Two equal jaws, one turned half round the pull axis from the other, grip a soft pile sleeve and pull it with the blade inside. Twenty a year.

The sleeve is 43 mm wide and 39 high with a round nose; the blade is 24 x 12, and crushed pile adds 2 mm on each face. Each jaw sits on an air gripper's finger, 18 mm wide, with M6 threads 9 and 25.5 mm back from its end. The fingers' inner faces are 60 mm apart when open and 30 when shut. The jaw may reach 55 mm past the finger's end.

A 2 mm rubber facing is glued over the gripping side. Each finger presses with 250 N, centred 28 mm past its end, and the pair pulls 200 N along the finger. The sleeve should be kept from sliding out sideways, and the jaws must never meet each other.

Start with the opening. A 7 mm paddle and 2 mm of rubber on each finger leave 60 − 18 = 42 mm, so the sleeve enters with 1.5 mm above and below. Shut, they could reach 12 mm, and the crushed sleeve needs 16.

The paddle is 48 mm long and 40 wide. One edge rises to 17 mm as a sloped cheek: it is drawn to a sharp corner at 21 mm, and the 2 mm rounding takes off the rest. With its rubber it reaches 19 mm, 2 mm past the middle of the gripped sleeve. With one jaw turned half round, the cheeks stand on opposite sides: they guard both flanks of the sleeve and pass each other as the jaws shut.

Bending is greatest at the finger's end, where the paddle joins a shank only 28 mm wide: 250 N × 28 mm over a 28 x 7 section gives 31 MPa, little for 6061-T6.

The shank is 10 mm thick, with two lips 1.5 mm deep that straddle the finger and stop the jaw from turning. Its M6 screws are counterbored from the gripping side. Edges under the rubber are rounded so that it wraps without a cut. Milled, tumbled, anodised.

The model, in OpenSCAD:

```openscad
// Jaw. The lower jaw: z = 0 lies on the gripper's finger, which two lips hold between them.

$fn = 96;
eps = 0.01;

CLEARANCE = 6.6;
COUNTERBORE = 11;
COUNTERBORE_DEPTH = 6.5;
FINGER_W = 18;
JAW_SCREWS = [-25.5, -9];
SHANK_L = 35;
SHANK_W = 28;
SHANK_T = 10;
JAW_LIP = 1.5;
PADDLE_L = 48;
PADDLE_W = 40;
PADDLE_T = 7;
// one cheek on each paddle, the upper in front and the lower behind, so that they never meet
CHEEK_FOOT = 14;
CHEEK_OUT = 25;
CHEEK_H = 21;
CHEEK_R = 7;
RUBBER_R = 2;

PADDLE_FACE = [
    [CHEEK_OUT, 0],
    [CHEEK_OUT, CHEEK_H],
    [CHEEK_FOOT, PADDLE_T],
    [CHEEK_OUT - PADDLE_W, PADDLE_T],
    [CHEEK_OUT - PADDLE_W, 0]
];

function unit(v) = v / norm(v);

// The arc that rounds corner i of a polyline.
function rounded(points, i, r, steps = 32) =
    let (
        p = points[i],
        u = unit(points[i - 1] - p),
        v = unit(points[i + 1] - p),
        half = acos(u * v) / 2,
        centre = p + unit(u + v) * r / sin(half),
        start = p + u * r / tan(half) - centre,
        from = atan2(start[1], start[0]),
        sweep = sign(cross(v, u)) * (180 - 2 * half)
    )
    [for (k = [0 : steps])
        let (a = from + sweep * k / steps)
        centre + r * [cos(a), sin(a)]];

module paddle() {
    rotate([90, 0, 90])
        linear_extrude(PADDLE_L)
            polygon(concat(
                [PADDLE_FACE[0]],
                rounded(PADDLE_FACE, 1, RUBBER_R),
                rounded(PADDLE_FACE, 2, CHEEK_R),
                rounded(PADDLE_FACE, 3, RUBBER_R),
                [PADDLE_FACE[4]]
            ));
}

module shank() {
    translate([-SHANK_L, -SHANK_W / 2, -JAW_LIP])
        cube([SHANK_L, SHANK_W, SHANK_T + JAW_LIP]);
}

module finger_slot() {
    width = FINGER_W + 0.1;
    translate([-SHANK_L - eps, -width / 2, -JAW_LIP - eps])
        cube([SHANK_L + 2 * eps, width, JAW_LIP + eps]);
}

module counterbored() {
    translate([0, 0, -eps])
        cylinder(d = CLEARANCE, h = SHANK_T + 2 * eps);
    translate([0, 0, SHANK_T - COUNTERBORE_DEPTH])
        cylinder(d = COUNTERBORE, h = COUNTERBORE_DEPTH + eps);
}

module jaw() {
    union() {
        paddle();
        difference() {
            shank();
            finger_slot();
            for (x = JAW_SCREWS)
                translate([x, 0, 0])
                    counterbored();
        }
    }
}

jaw();
```
